A motor's stator core needs insulation at both ends before its coils are wound. The same piece must serve front and rear: 6,000 a year. Datum: the core's end face and axis, angles from the first tooth.
- Fifteen teeth, 8.6 wide, from radius 48 to 61.4, with wider tips toward a bore of 92 that must stay free.
- Slot liners, 0.5 thick, stand 3 out of the slots.
- Wire of 0.9, wound under tension, builds up 6 over each tooth.
- Two core holes of 2.5 at radius 62.6, at 120° and 240°.
- A carrier ring or a socket rests 14 above the core and is located by tongues 6 wide and up to 2.5 deep, at 0°, 120° or 240°.
- Housing spigots with a bore of 129.6 or more pass outside it. Two leads of 1.4 run between, at 0°, centred on radius 63.3.
- 600 V link, winding up to 155 °C.

PPS-GF40 stays stiff at 155 °C under the wire's pull and flows into thin walls, and 6,000 a year justify a mould. It parts at the face on the core.

Each tooth gets a saddle 4.5 high, with top corners of 1.4 so that the enamel isn't bent over an edge. A saddle only as wide as the tooth would miss this: the liners stand 0.5 outside its flanks, so the first turns would bend over the liners' ends before they reached the round corners. From 3.1 upward the saddle is therefore 9.7 wide, and its ledges cover the liners' ends; the liners go in before this piece. The mould's half on the core's side reaches 3.1 up into the openings, to shape the ledges from below.

A guard 14 wide and 11 high keeps the turns from sliding toward the rotor; it starts just outside the bore. It stands 0.5 above the coil heads. At 10 it would be 0.5 lower than they are: the top turns have their middle at 10.05, above such an edge, and could slip over it into the bore.

Outside, a wall 14 high clears the coil heads, which end at 10.5, and carries the next piece. Its radius of 63.9 leaves 0.9 to the spigots. At 0° it is flattened to 62.6, where the leads pass.

Below the ledges the openings follow the core's slots, 0.1 wider all round at the core and 0.06 at the ledges, so the liners run up inside them and the mould draws off. Pegs of 2.2 locate the piece. Three notches of 6.15 in the wall take the tongues, so one shape fits both ends.

CAD program (build123d, mm):

```python
"""End insulator."""

from functools import cache
from math import cos, radians, sin
from build123d import *

BORE_D = 92
TEETH = 15
TOOTH_W = 8.6
TOOTH_FROM = 48
TOOTH_TO = 61.4
SLOT_MOUTH = 3.5
TIP_R = 47.2
WALL_FLAT = 62.6
PIN_HOLE_R = 62.6
PIN_D = 2.2
PIN_L = 2.5
CAP_H, CAP_R, GUARD_W, GUARD_H, WALL_H, WALL_R, KEY_W, KEY_H = 4.5, 1.4, 14, 11, 14, 63.9, 6, 2.5
SADDLE_W, LEDGE_AT = 9.7, 3.1  # the saddle's ledges cover the ends of the slot liners
UP = (Align.CENTER, Align.CENTER, Align.MIN)
DOWN = (Align.CENTER, Align.CENTER, Align.MAX)


def turned_by(point, angle):
    a = radians(angle)
    return point[0] * cos(a) - point[1] * sin(a), point[0] * sin(a) + point[1] * cos(a)


def facing(points, z, way):
    """Places on a face at z that looks along way (1 or -1)."""
    return Locations(*[Location((x, y, z), (0 if way > 0 else 180, 0, 0)) for x, y in points])


PITCH = 360 / TEETH
TOOTH_ANGLES = [k * PITCH for k in range(TEETH)]
KEY_ANGLES = TOOTH_ANGLES[::5]  # notches in the end insulator's wall
PIN_HOLES = [turned_by((0, PIN_HOLE_R), a) for a in KEY_ANGLES[1:]]


def slot_outline(inset=0):
    """A slot about +y, from one tooth tip round the yoke to the next tip, drawn in by inset."""
    left = [(-SLOT_MOUTH / 2, TIP_R), *[turned_by((TOOTH_W / 2, r), PITCH / 2) for r in (TOOTH_FROM, TOOTH_TO)]]
    corners = [Vector(p) for p in (*left, (0, TOOTH_TO / cos(radians(PITCH / 2))), *[(-x, y) for x, y in left[::-1]])]
    inward = [(b - a).normalized().cross(Vector(0, 0, 1)) for a, b in zip(corners, corners[1:])]
    return [tuple(p + (m + n) * (inset / (1 + m.dot(n))))[:2] for p, m, n in zip(corners, [inward[0], *inward], [*inward, inward[-1]])]


def across_tooth(radius):
    """The plane across the first tooth at that radius: x is across, y along the shaft."""
    return Plane((0, radius, 0), x_dir=(-1, 0, 0), z_dir=(0, 1, 0))


def lead_flat():
    """What is taken off the wall to let the two leads pass."""
    with BuildSketch() as s:
        with Locations((0, WALL_FLAT + 2)):
            Rectangle(40, 4)
    return s.sketch


@cache
def make_end_insulator():
    """A wall over the yoke, and for each tooth a saddle for the wire and a guard toward the rotor. Its openings follow the core's slots up to the saddles' ledges."""
    tip = turned_by(slot_outline()[0], -PITCH / 2)
    edge = TOOTH_FROM + (tip[1] - TOOTH_FROM) * (GUARD_W - TOOTH_W) / (2 * tip[0] - TOOTH_W)
    with BuildPart() as tooth:
        with BuildSketch(across_tooth(TOOTH_FROM - 0.5)) as saddle:
            Rectangle(SADDLE_W, CAP_H, align=(Align.CENTER, Align.MIN))
            fillet(saddle.vertices().group_by(Axis.Y)[-1], CAP_R)
        extrude(amount=TOOTH_TO - TOOTH_FROM + 1)
        with BuildSketch():
            Polygon((GUARD_W / 2, BORE_D / 2 - 2), (GUARD_W / 2, edge), (TOOTH_W / 2, TOOTH_FROM), (-TOOTH_W / 2, TOOTH_FROM), (-GUARD_W / 2, edge), (-GUARD_W / 2, BORE_D / 2 - 2), align=None)
            Circle(BORE_D / 2 + 0.1, mode=Mode.SUBTRACT)
        extrude(amount=GUARD_H, taper=0.7)
    with BuildPart() as p:
        Cone(WALL_R, WALL_R - 0.15, WALL_H, align=UP)
        with BuildSketch():
            RegularPolygon(TOOTH_TO, TEETH, major_radius=False, rotation=90 + PITCH / 2)
        extrude(amount=WALL_H, taper=-0.6, mode=Mode.SUBTRACT)
        extrude(lead_flat(), WALL_H, taper=-0.6, mode=Mode.SUBTRACT)
        with PolarLocations(0, TEETH):
            add(tooth.part)
        # room for the liners' ends under the ledges, shaped by the mould's half on the core's side
        with BuildSketch():
            with PolarLocations(0, TEETH, PITCH / 2):
                Polygon(*slot_outline(-0.1)[::-1], align=None)
        extrude(amount=LEDGE_AT, taper=0.7, mode=Mode.SUBTRACT)
        with Locations((0, 0, WALL_H)):
            with PolarLocations(TOOTH_TO, len(KEY_ANGLES), 90):
                Box(8, KEY_W + 0.15, KEY_H, align=DOWN, mode=Mode.SUBTRACT)
        with facing(PIN_HOLES, 0, -1):
            Cone(PIN_D / 2, PIN_D / 2 - 0.15, PIN_L, align=UP)
    return p.part


result = make_end_insulator()
```
